- Shuts off three toothed belts at the back of a robot's elbow from an open motor bay beside them, where spatter and dust get in.
- Datum: the belts' common shaft, y pointing away from the motor bay. The guard stands square to that shaft.
- Fixing: two M4 threads in a cast bar at x ±50, y −67. The bar and a motor plate beside it, whose edge lies at y −54, close most of the space between there and the shaft.
- Room: the housing is 174 mm wide inside as far as y −111. Beyond that a plastic hood takes over, about 165 wide inside, and its sloping roof meets the guard's plane at about y −154.
- No load. It comes off whenever the belts are serviced.
- 120 a year.

The guard has to fill an odd opening, carry nothing and come off easily. That suits a flat sheet, laser-cut to the outline; 2 mm of 5052 stays flat on two screws and doesn't rust.

The outline follows the two rooms it passes through. Inside the housing it is 170 mm wide, 2 mm clear on each side. Near y −104 it steps in to 160 mm, so that the hood goes on over it without rubbing. It ends at y −153, close under the hood's roof, with R8 corners to suit the hood's rounded inside. The edge nearest the shaft lies at y −56, 2 mm from the motor plate. The gaps are kept small because of spatter, whose drops are often 1 to 3 mm across: a guard little over 150 mm wide in the hood, with that edge at y −61, would leave about 6 mm on each side there, and 7 mm at the motor plate. This outline leaves 2 to 3 mm, and about 6 mm at the motor plate's two rounded corners, which most drops can still pass. So a lip of 1 mm silicone sheet is bonded to the belt side, along both sides, round the corners under the roof, and along the edge nearest the shaft. It is cut 1 mm wider than the gaps, to bear on the housing, the hood and the motor plate. It bends as the hood goes on, and stops the drops, though not fine dust.

Two Ø4.5 holes lie 11 mm from the edge nearest the shaft, over the cast bar, and both screws are reached from the belt side once the hood is off. The outline is drawn with sharp edges, and hands meet them at each belt service, so both sides must be deburred after cutting.

The part in CadQuery (millimetres):

```python
"""Belt guard."""

import math
import cadquery as cq


def polar(r, angle, about=(0, 0)):
    return about[0] + r * math.cos(math.radians(angle)), about[1] + r * math.sin(math.radians(angle))


def contour(circles):
    """The outline of a band laid anticlockwise round circles (x, y, r); a negative r is a hollow."""
    normals = []
    for (ax, ay, p), (bx, by, q) in zip(circles, circles[1:] + circles[:1]):
        dx, dy = bx - ax, by - ay
        normals.append(math.degrees(math.atan2(dy, dx) - math.acos((p - q) / math.hypot(dx, dy))))
    outline = cq.Workplane("XY")
    for k, (x, y, r) in enumerate(circles):
        arrive, leave = normals[k - 1], normals[k]
        turn = (leave - arrive) % 360 if r > 0 else -((arrive - leave) % 360)
        start, middle, end = (polar(r, arrive + turn * t, (x, y)) for t in (0, 0.5, 1))
        outline = outline.lineTo(*start) if k else outline.moveTo(*start)
        outline = outline.threePointArc(middle, end)
    return outline.close()


CLEAR = {4: 4.5}

GUARD_SCREWS = [(-50, -67), (50, -67)]

thickness = 2

# Shuts the belts under the hood off from the open motor pocket
edge = [(72, -145, 8), (83, -108, -3), (81, -100, 4), (81, -60, 4)]  # a silicone lip, bonded on, closes the gaps round it

result = (
    contour(edge + [(-x, y, r) for x, y, r in reversed(edge)])
    .extrude(thickness)
    .faces(">Z")
    .workplane(origin=(0, 0, 0))
    .pushPoints(GUARD_SCREWS)
    .hole(CLEAR[4])
)
```
